The last body of a robot arm joins the wrist to a force sensor and houses a 60 mm round board; it carries up to 52 N·m of twist. From its upper face as zero, a wrist spigot 68 mm across enters 8.5 mm and is held by ten radial M3 screws at 4.1 mm, every 30° except at 0° and 180°, with a 3 mm pin at 0°, all under a rubber band 1.5 mm thick that covers the first 9 mm; the sensor, 58 mm across, bolts on from below at 31.5 mm by eight M3 on a 50 mm circle from 22.5°, with a 3 mm dowel at 180°, its lead at 0° and a 58 × 3.5 mm O-ring round it from 33.5 mm down, and below it a 63 mm tool plate must move free, with its last 6.5 mm above the tool face at 52.1 mm left bare. The board stands on four M3 pillars on the same circle at 45°, an M8 × 0.75 socket faces 180° at 16.5 mm, and we build 3,000 a year.

The body is a cup above and a skirt below, with a floor between them. It is round throughout, so it is turned from 6061-T6 bar, then drilled, notched for the pin and tapped.

The floor is 4.5 mm thick. The sensor's screws pass down through it from inside, and the board's pillars screw into it. At 52 N·m each of the eight screws carries 52 / (0.025 × 8) = 260 N. An 11 mm hole lets the sensor's lead up to the board.

The skirt centres the sensor over its first 2 mm, then opens to 63.8 mm. That leaves 0.4 mm round the tool plate, so no force passes the sensor by way of the skirt. The same bore squeezes the sensor's O-ring from 3.5 to 2.9 mm. The ring keeps dust and water out of the lead's hole, which reaches 1.5 mm past the sensor's edge. The skirt ends at 45.6 mm and leaves the plate's spigot bare.

The outside is 78 mm. The band's seat is turned to 75 mm, so the band lies flush.

The model, in FreeCAD:

```python
"""Tool housing. z points up, and the upper face, the brief's zero, lies at z = -47.5."""

import math
import FreeCAD as App
import Part
from FreeCAD import Vector


class Sizes:
    """A named set of sizes."""

    def __init__(self, R, mouth=None, lip=None, bore=None, screw=None):
        self.R = R
        self.mouth = mouth
        self.lip = lip
        self.bore = bore
        self.screw = screw


D6 = 99.6
SLIP = 0.02
TIGHT = 0.02  # a pressed dowel's hole is reamed so much under size
EDGE_BREAK = 0.3  # on cut edges that a hand meets
CLEAR = {2: 2.2, 3: 3.4, 4: 4.5, 5: 5.5, 6: 6.6, 8: 9}
BAND_T = 1.5
SEAM_PIN = 3
SEAM_PIN_Z = -3
HEAD_SUNK = 0.3
SEAM_ANGLES = [a for a in range(30, 360, 30) if a != 180]
SMALL_SEAM = Sizes(R=39, lip=9, bore=34, screw=(3, 8))
SMALL = Sizes(R=39, mouth=-47.5)
TOOL_SPIGOT = 31.5
TOOL_SPIGOT_H = 6.5
TOOL_CIRCLE = 25
TOOL_FLOOR = -74.5
SENSOR_Z = -79
SENSOR_R = 29
SENSOR_ANGLES = [22.5 + 45 * k for k in range(8)]
TOOL_SOCKET_Z = -64
TOOL_SOCKET_SEAT = 38.4
UP = Vector(0, 0, 1)


def polar(r, degrees, z=0):
    return Vector(r * math.cos(math.radians(degrees)), r * math.sin(math.radians(degrees)), z)


def half_section(*points):
    """The edges of a round piece's outline: corners (radius, z)."""
    return Part.makePolygon([Vector(r, 0, z) for r, z in points]).Edges


def bore(at, along, d, depth):
    return Part.makeCylinder(d / 2, depth, at, along)


def sunk(at, along, d, hole_d, depth, under=0.0):
    """The hole for an ISO 10642 screw whose head lies so far under the face."""
    sink = 2.24 * d + 2 * under
    head = (sink - hole_d) / 2
    cone = Part.makeCone(sink / 2, hole_d / 2, head, at, along)
    return cone.fuse(bore(at + along * head, along, hole_d, depth - head))


def screw_z(s):
    return 0.4 - s.lip / 2


def socket_holes(s):
    lip = s.R - BAND_T
    return [sunk(polar(lip, a, SMALL.mouth + screw_z(s)), polar(-1, a), s.screw[0], s.screw[0] + 0.2,
                 lip - s.bore + 0.3, HEAD_SUNK) for a in SEAM_ANGLES]


def pin_notch(s):
    width = SEAM_PIN + 0.1
    return Part.makeBox(5, width, 6, Vector(s.bore + 2 - 5 / 2, -width / 2, SMALL.mouth + SEAM_PIN_Z - 2))


STAND_ANGLES = (45, 135, 225, 315)
SENSOR_LEAD, SENSOR_DOWEL = Vector(TOOL_CIRCLE, 0, SENSOR_Z), Vector(-TOOL_CIRCLE, 0, SENSOR_Z)


def tool_housing_holes():
    floor = TOOL_FLOOR - SENSOR_Z
    holes = [bore(polar(TOOL_CIRCLE, a, SENSOR_Z), UP, CLEAR[3], floor) for a in SENSOR_ANGLES]
    holes += [bore(SENSOR_DOWEL, UP, 3 - TIGHT, floor)]
    holes += [bore(polar(TOOL_CIRCLE, a, SENSOR_Z), UP, 3, floor) for a in STAND_ANGLES]
    holes += [bore(SENSOR_LEAD - Vector(0, 0, 2), UP, 11, floor + 2)]
    holes += [bore(Vector(-SMALL.R, 0, TOOL_SOCKET_Z), Vector(1, 0, 0), 12, SMALL.R - TOOL_SOCKET_SEAT),
              bore(Vector(-TOOL_SOCKET_SEAT, 0, TOOL_SOCKET_Z), Vector(1, 0, 0), 8, 5)]
    return holes + socket_holes(SMALL_SEAM)


def make_tool_housing():
    s, mouth, end = SMALL_SEAM, SMALL.mouth, TOOL_SPIGOT_H - D6
    sensor_r, spigot_r, lip_r = SENSOR_R + SLIP, TOOL_SPIGOT + 0.4, s.R - BAND_T
    chamfer, fillet = 0.4, 2.5

    edges = half_section(
        (0, SENSOR_Z), (sensor_r, SENSOR_Z),
        (sensor_r, SENSOR_Z - 2 + chamfer), (sensor_r + chamfer, SENSOR_Z - 2),
        (spigot_r, SENSOR_Z - 2),
        (spigot_r, end + chamfer), (spigot_r + chamfer, end),
        (s.R - fillet, end))
    middle = fillet * math.sqrt(0.5)
    edges.append(Part.Arc(Vector(s.R - fillet, 0, end),
                          Vector(s.R - fillet + middle, 0, end + fillet - middle),
                          Vector(s.R, 0, end + fillet)).toShape())
    edges += half_section(
        (s.R, end + fillet),
        (s.R, mouth - s.lip - EDGE_BREAK), (s.R - EDGE_BREAK, mouth - s.lip),
        (lip_r, mouth - s.lip),
        (lip_r, mouth - EDGE_BREAK), (lip_r - EDGE_BREAK, mouth),
        (s.bore + chamfer, mouth), (s.bore, mouth - chamfer),
        (s.bore, TOOL_FLOOR), (0, TOOL_FLOOR), (0, SENSOR_Z))

    housing = Part.Face(Part.Wire(edges)).revolve(Vector(0, 0, 0), UP, 360)
    housing = housing.cut(pin_notch(s))
    for hole in tool_housing_holes():
        housing = housing.cut(hole)
    return housing.removeSplitter()


result = make_tool_housing()
Part.show(result)
```
